This pinion takes the power off a small 800 rpm motor that drives a valve through reduction gears. From the motor's mounting face, the Ø6 shaft reaches 28.5 mm; its last 18 mm have a flat, 2.5 mm from the axis. A plate covers the first 8.5 mm. The pinion drives a 64-tooth gear of module 0.8, cut with a profile shift of −0.3, at a centre distance of 32 mm and a ratio of 4:1. That gear's teeth lie between 22.5 and 27.9 mm from the face, float included. The motor gives 0.12 N·m, about 0.24 when stalled, and reverses at every stroke. The pinion must come off for a motor change. Grease lubricates it, at up to 50 °C around the actuator. One per actuator makes 3,000 a year.

A ratio of 4:1 against 64 teeth asks for 16. Unshifted, 16 teeth at 20° would be slightly undercut. A shift of +0.3 prevents that, thickens the roots, and balances the gear's −0.3, so the centres stay at 32.

The load is small: 0.24 N·m at 6.4 mm is 37 N. Wear over many reversals matters more, so the pinion is hobbed from quenched and tempered 42CrMo4 and nitrided.

It is 16 mm long and ends flush with the shaft, so it starts 12.5 mm from the motor's face and clears the plate by 4. The front 8 mm carry teeth, wider than the mating gear and its float. The rear 8 mm are a plain Ø11 hub. The tooth roots stand at Ø11.3, so the hob runs out freely over the hub. An M2.5 cross thread in the middle of the hub takes a set screw onto the shaft's flat, which drives both ways and can be undone.

CAD program (CadQuery, mm):

```python
"""Motor pinion. Z = 0 is the hub's rear end, 12.5 mm from the motor's mounting face; +Z points away from the motor."""

import math
import cadquery as cq


def polar(radius, angle):
    return radius * math.cos(math.radians(angle)), radius * math.sin(math.radians(angle))


MODULE = 0.8
PINION_Z = 16
SHIFT = 0.3
BACKLASH = 0.06
MOTOR_SHAFT = 6
PINION_W = 8
MOTOR_PINION_L = 16
PINION_HUB_D = 11
PINION_TAP_AT = (0, 4)
PINION_TAP_D = 2.5
PINION_TAP_DEPTH = 4.5


def gear_radii(teeth, shift):
    """Root, pitch and tip radius."""
    return [MODULE * (teeth / 2 + k) for k in (shift - 1.25, 0, shift + 1)]


def involute(plane, teeth, shift):
    """A 20 degree gear's section, with a gap on +x."""
    root, pitch, tip = gear_radii(teeth, shift)
    pressure = math.radians(20)
    base = pitch * math.cos(pressure)
    foot = max(root, base)
    thick = MODULE * (math.pi / 2 + 2 * shift * math.tan(pressure)) - BACKLASH

    def flank(tooth, side, radius):
        roll = math.acos(min(base / radius, 1))
        half = thick / 2 / pitch + math.tan(pressure) - pressure - math.tan(roll) + roll
        return polar(radius, 360 * (tooth + 0.5) / teeth + side * math.degrees(half))

    middle = (foot + tip) / 2
    section = plane.moveTo(*flank(0, -1, root))
    for k in range(teeth):
        if foot > root:
            section = section.lineTo(*flank(k, -1, foot))
        section = (
            section.threePointArc(flank(k, -1, middle), flank(k, -1, tip))
            .threePointArc(polar(tip, 360 * (k + 0.5) / teeth), flank(k, 1, tip))
            .threePointArc(flank(k, 1, middle), flank(k, 1, foot))
        )
        if foot > root:
            section = section.lineTo(*flank(k, 1, root))
        section = section.threePointArc(
            polar(root, 360 * (k + 1) / teeth), flank(k + 1, -1, root)
        )
    return section.close()


gear = involute(
    cq.Workplane("XY").workplane(offset=MOTOR_PINION_L - PINION_W), PINION_Z, shift=SHIFT
).extrude(PINION_W)

shaft = cq.Workplane("XY").circle(MOTOR_SHAFT / 2).extrude(MOTOR_PINION_L)

tap = (
    cq.Workplane("YZ")
    .workplane(offset=PINION_HUB_D / 2)
    .center(*PINION_TAP_AT)
    .circle(PINION_TAP_D / 2)
    .extrude(-PINION_TAP_DEPTH)
)

result = (
    cq.Workplane("XY")
    .circle(PINION_HUB_D / 2)
    .extrude(MOTOR_PINION_L)
    .union(gear)
    .cut(shaft)
    .cut(tap)
)
```
